This arm swings a pick-and-place robot's rods from a shoulder gear. Three per robot, 600 a year.

Datum: the shoulder axis, and a mid-plane 7.5 mm from the gear's output face.
- Gear: 60 mm face with a 42 mm pilot bore and sixteen M3 threads on a 54 mm circle, 7 mm deep. An O-ring in the gear seals against the arm.
- Elbow: axis parallel to the shoulder, 135 mm away. Two flanged bearings, 16 mm outside diameter, with flange backs 12 mm either side of the mid-plane. One is pressed in from each end.
- Forks 12 mm wide swing 48° toward the elbow on pins 35 mm either side of the mid-plane.
- A 4 mm gauge pin passes through at 41 mm from the shoulder.
- One arm in three carries a cable clip on an M3 screw, on the side away from the gear, 9 mm off the axis.

Peak torque is 16 N m, and the arm accelerates at 240 rad/s², so every gram near the elbow costs. Bearings are changed in service.

Low inertia comes first, then a seat that survives bearing changes. Aluminium 7075 is light and harder than 6061, so the pressed rings wear it less.

The arm is milled from two sides. The gear's spigot and the elbow bore are cut in one set-up, which keeps the two axes parallel. The 15.99 mm bore runs straight through for both bearings.

The hub has a 32 mm radius, 2 mm beyond the screw heads' counterbores. From there the body tapers to a waist of 19 mm. Four triangular pockets on each face leave a 3 mm web between diagonal ribs. Near the hub a shallower pocket leaves 9 mm. Peak torque puts 16 / 0.135 = 118 N on the elbow, which bends the pocketed part to less than 10 MPa, so stiffness and weight set its shape.

The elbow barrel is 24 mm wide, as the bearing flanges ask, and only 23 mm across its flats, so the swinging forks pass it.

The part in CadQuery (millimetres):

```python
"""Upper arm. The shoulder at the origin, the elbow on +x; the gear is on the +z side."""

import math
import cadquery as cq

PITCH = {2.5: 0.45, 3: 0.5, 4: 0.7, 5: 0.8, 6: 1, 8: 1.25, 16: 1, 32: 1.5}
CLEAR = {2.5: 2.9, 3: 3.4, 4: 4.5, 5: 5.5, 6: 6.6, 8: 9}
COUNTERBORE = {3: 6, 4: 8, 5: 10, 6: 11, 8: 14}
ARM_L = 135
OUTPUT_CIRCLE = 54
OUTPUT_SCREWS = 16
OUTPUT_PILOT = 42
FIT = 0.02  # comes off a spigot
ARM_T, HUB_R, ARM_WAIST, ARM_WAIST_AT, ARM_WEB = 15, 32, 9.5, 115, 3
ARM_POCKETS = [[(119, 6.5), (98, 6.5), (109, -7.5)], [(104, -6.5), (92.5, 8), (85, -7.5)], [(89, 7), (67, 9.5), (80.5, -8.5)], [(76, -8.5), (62, 11), (54, -12.5)]]
ARM_ROOT_POCKET, ARM_POCKET_R, ZERO_PIN = [(58, 11.5), (34, 17.5), (34, -17.5), (50, -13.5)], 1.7, 41
ARM_SPIGOT, ARM_RELIEF = 2, (14, 5)
LOOM_SCREW = (0, -9)
BARREL, BARREL_W, SEAT_LEAD_IN = 23, 24, 0.3
BEARING_D = 16
BEARING_SEAT = BEARING_D - 0.01


def turned(point, angle):
    x, y = point
    a = math.radians(angle)
    return x * math.cos(a) - y * math.sin(a), x * math.sin(a) + y * math.cos(a)


def ring(diameter, angles):
    return [turned((diameter / 2, 0), a) for a in angles]


def prism(points, radius, z, height):
    """A polygon with all corners rounded, extruded from height z."""
    return cq.Workplane("XY", origin=(0, 0, z)).polyline(points).close().extrude(height).edges("|Z").fillet(radius)


ARM_SCREWS = ring(OUTPUT_CIRCLE, [k * 360 / OUTPUT_SCREWS for k in range(OUTPUT_SCREWS)])

root = turned((0, HUB_R), -22)
barrel = [(ARM_L + x, y) for x, y in ring(BARREL / math.cos(math.pi / 8), [22.5 + 45 * k for k in range(8)])]

# the flank is an arc that leaves the waist along -x and ends at the root
run, rise = ARM_WAIST_AT - root[0], root[1] - ARM_WAIST
flank_r = (run**2 + rise**2) / (2 * rise)
half_turn = math.atan2(rise, run)
flank = (ARM_WAIST_AT - flank_r * math.sin(half_turn), ARM_WAIST + flank_r * (1 - math.cos(half_turn)))

arm = (
    cq.Workplane("XY", origin=(0, 0, -ARM_T / 2))
    .moveTo(ARM_L, -ARM_WAIST)
    .lineTo(ARM_L, ARM_WAIST)
    .lineTo(ARM_WAIST_AT, ARM_WAIST)
    .threePointArc(flank, root)
    .threePointArc((-HUB_R, 0), (root[0], -root[1]))
    .threePointArc((flank[0], -flank[1]), (ARM_WAIST_AT, -ARM_WAIST))
    .close()
    .extrude(ARM_T)
    .union(prism(barrel, 3, -ARM_T / 2, ARM_T))
    .edges("|Z")
    .edges(cq.selectors.BoxSelector((ARM_WAIST_AT + 1, -ARM_WAIST - 0.01, -1), (ARM_L, ARM_WAIST + 0.01, 1)))
    .fillet(3.3)
    .union(prism(barrel, 3, -BARREL_W / 2, BARREL_W))
)

for side in (-1, 1):
    face = side * ARM_T / 2
    for points in ARM_POCKETS:
        arm = arm.cut(prism(points, ARM_POCKET_R, face, -side * (ARM_T - ARM_WEB) / 2))
    arm = arm.cut(prism(ARM_ROOT_POCKET, ARM_POCKET_R, face, -side * ARM_T / 5))

arm = arm.union(
    cq.Workplane("XY", origin=(0, 0, ARM_T / 2)).circle((OUTPUT_PILOT - FIT) / 2).extrude(ARM_SPIGOT)
)

# from the gear side: the relief and the zero pin
arm = (
    arm.copyWorkplane(cq.Workplane("XY", origin=(0, 0, ARM_T / 2 + ARM_SPIGOT)))
    .pushPoints([(0, 0)])
    .hole(*ARM_RELIEF)
    .pushPoints([(ZERO_PIN, 0)])
    .hole(4)
)

# from below: the output screws, and a blind thread whose drill goes three pitches deeper
below = cq.Plane(origin=(0, 0, -ARM_T / 2), xDir=(-1, 0, 0), normal=(0, 0, -1))
arm = (
    arm.copyWorkplane(cq.Workplane(below))
    .pushPoints(ARM_SCREWS)
    .cboreHole(CLEAR[3], COUNTERBORE[3], 4)
    .pushPoints([LOOM_SCREW])
    .cboreHole(round(3 - PITCH[3], 1), 3, 7, 7 + 3 * PITCH[3])
)

# the bearing seat, with a lead-in at both ends
arm = (
    arm.copyWorkplane(cq.Workplane("XY", origin=(0, 0, BARREL_W / 2)))
    .pushPoints([(ARM_L, 0)])
    .hole(BEARING_SEAT)
    .faces(">Z or <Z")
    .edges(cq.selectors.RadiusNthSelector(-1))
    .chamfer(SEAT_LEAD_IN)
)

result = arm
```
